This body holds the liquid end of a dosing syringe, 2,000 a year. Heights are from the slide bracket's foot, depths from its upright face. A 4 mm ceramic plunger rises on an axis at depth 46, and its tip travels from height 141 to 196. Its seal is 9 mm across and 4 mm high, kept up by an M10 x 1 hollow screw from below, whose head needs the room under height 108. Two standoffs for M3 screws end at depth 35, 8 mm to either side of the axis, one at height 145 and the other at 170. An M6 fitting leads to the probe, and an M6 valve at height 188 lets in rinse water. Pressure reaches 6 bar, and staff must see air bubbles.

Bubbles spoil a dose, so the body is clear acrylic: a block of 31 x 26 x 104 mm, sawn from cast bar, then drilled and tapped in a jig. Saw and drill leave acrylic dull, so the long faces and the bore are polished afterwards. All bores are straight and start from an outer face.

The plunger displaces its own volume, 12.6 mm² x 55 mm = 690 µl, so the bore need not fit it. At 4.8 mm it leaves 0.4 mm all round, and only the plunger, whose diameter sets the dose, and the seal have to be precise. Below the valve's port this gap is a dead end that rinse water doesn't flush, so bubbles there have to be watched for. The seal's 9 mm seat ends 28 mm up, in a cone that leads into the bore.

The probe's port is on top, at the highest point, where bubbles gather and the flow to the probe carries them out. It is 15 mm deep and ends 1 mm above the plunger's highest place. The valve's port stops 2.6 mm short of the bore, and a 2 mm hole joins them. The screw holes keep 3.9 mm of wall to the bore.

The model, in OpenSCAD:

```openscad
// Reagent syringe body.

$fn = 96;
eps = 0.01;

SLIDE_OUT_X = 46;
CLEAR_M3 = 3.4;

BARREL_BOLTS = [[-8, 145], [8, 170]];
PLUNGER_BORE = 4.8;
BARREL_X = 35;
BARREL_FRONT = 66;
BARREL_LOW = 108;
BARREL_HIGH = 212;
PORT_Z = 188;
BARREL_PORTS = [[0, PORT_Z]];  // M6, for the water valve
SEAL_SEAT = 28;
GLAND_THREAD = 22.5;
PORT_DEEP = 15;

module block(x0, x1, y0, y1, z0, z1) {
    translate([x0, y0, z0])
        cube([x1 - x0, y1 - y0, z1 - z0]);
}

// Along z, on the plunger's axis.
module bore(d, z0, z1) {
    translate([SLIDE_OUT_X, 0, z0])
        cylinder(d = d, h = z1 - z0);
}

// Along x, at each (y, z).
module cross_holes(d, x0, x1, at) {
    for (p = at)
        translate([x0, p[0], p[1]])
            rotate([0, 90, 0])
                cylinder(d = d, h = x1 - x0);
}

module seal_seat() {
    translate([SLIDE_OUT_X, 0, BARREL_LOW])
        rotate_extrude()
            polygon([[0, -eps], [4.5, -eps], [4.5, SEAL_SEAT], [0, SEAL_SEAT + 2.7]]);
}

difference() {
    block(BARREL_X, BARREL_FRONT, -13, 13, BARREL_LOW, BARREL_HIGH);
    bore(PLUNGER_BORE, BARREL_LOW - eps, BARREL_HIGH + eps);
    seal_seat();
    bore(10, BARREL_LOW - eps, BARREL_LOW + GLAND_THREAD);  // M10 x 1
    bore(6, BARREL_HIGH - PORT_DEEP, BARREL_HIGH + eps);  // M6 port to the probe
    cross_holes(6, BARREL_FRONT - PORT_DEEP, BARREL_FRONT + eps, BARREL_PORTS);
    cross_holes(2, SLIDE_OUT_X, BARREL_FRONT + eps, BARREL_PORTS);
    cross_holes(CLEAR_M3, BARREL_X - eps, BARREL_FRONT + eps, BARREL_BOLTS);
}
```
